A robot's front fork swivels on a vertical steel pin, and the head that carries it is made of wood. Please design the piece that holds the pin's two bearings in line, whatever the wood does.

Take z up from the lower end of the pin's 12 mm bearing seat, which is 90 mm long. The bearings are 6201: 12 x 32 x 10 mm. A distance tube, 17 mm outside, stands between their inner rings.

The wooden head starts at z 4. It is 73 mm high, 70 mm wide and rounded at the front about the pin, with a 3 mm steel plate on top. Just below, an angle sensor needs a 4 mm steel pin, 27 mm behind the axis, to hold its case.

The fork pushes up with 108 N, and the floor pushes sideways with 86 N at 210 mm below z 0. The steering chain pulls the pin sideways at z 119.5, with up to 456 N when its motor stalls. Dry indoor use. One piece.

One tube carries both bearings, so their line does not depend on the wood. I set them at the two ends of the 90 mm seat, 80 mm between centres. The floor's push then loads the lower one with 86 x 295 / 80 = 317 N. If the chain pulls its hardest in the same plane, the lower one takes 317 + 456 x 34.5 / 80 = 514 N, and the upper one (456 x 114.5 + 86 x 215) / 80 = 884 N. That is still little for a 6201, which bears about 3 kN at rest.

The tube is turned from 6061-T6 in two set-ups. Soft jaws bored to its outside keep the second seat in line with the first. The seats are 31.98 mm for a press fit and 10 mm deep, with 3 mm of wall round them. Between them the bore narrows to 25 mm. That leaves a 3.5 mm shoulder for each outer ring and clears the distance tube by 4 mm.

A flange, 66 mm across and 4 mm thick, sits under the wood and spreads the fork's push at about 0.05 MPa. Four 5.5 mm holes on a 54 mm circle take bolts through the whole head. A 3.98 mm hole grips the sensor's pin.

The model, in FreeCAD:

```python
"""Head tube. It holds both of the kingpin's bearings in line and apart, whatever the wood does; the head blocks rest on its flange."""

import math
import FreeCAD as App
import Part
from FreeCAD import Vector

TORQUE_PIN = (4, 16)
BEARING_W = 10
TUBE_D, TUBE_L, TUBE_BORE, TUBE_SEAT, TUBE_FLANGE_D, TUBE_PCD = 38, 90, 25, 31.98, 66, 54  # its seats are N7
FLANGE_T = 4
CLEAR = {2.2: 2.5, 2.5: 2.8, 2.9: 3.2, 3: 3.4, 3.5: 3.8, 4: 4.5, 4.2: 4.5, 5: 5.5, 6: 6.6}


def polar(r, angle):
    return r * math.cos(math.radians(angle)), r * math.sin(math.radians(angle))


TUBE_HOLES = [polar(TUBE_PCD / 2, 45 + 90 * k) for k in range(4)]
HEAD_BOLT_D = 5


def turned(*profile):
    """Revolves (radius, z) points about z."""
    points = [Vector(x, 0, z) for x, z in profile]
    section = Part.Face(Part.makePolygon(points + points[:1]))
    return section.revolve(Vector(0, 0, 0), Vector(0, 0, 1), 360)


r, flange, seat, bore, top = TUBE_D / 2, TUBE_FLANGE_D / 2, TUBE_SEAT / 2, TUBE_BORE / 2, TUBE_L
tube = turned(
    (seat + 0.5, 0), (flange - 0.5, 0), (flange, 0.5), (flange, FLANGE_T - 0.5), (flange - 0.5, FLANGE_T), (r, FLANGE_T), (r, top - 1), (r - 1, top),
    (seat + 0.5, top), (seat, top - 0.5), (seat, top - BEARING_W), (bore, top - BEARING_W), (bore, BEARING_W), (seat, BEARING_W), (seat, 0.5),
)
holes = [Part.makeCylinder(CLEAR[HEAD_BOLT_D] / 2, FLANGE_T + 2, Vector(x, y, -1)) for x, y in TUBE_HOLES]
holes.append(Part.makeCylinder(TORQUE_PIN[0] / 2 - 0.01, FLANGE_T + 2, Vector(-TUBE_PCD / 2, 0, -1)))

result = tube.cut(holes)
Part.show(result)
```
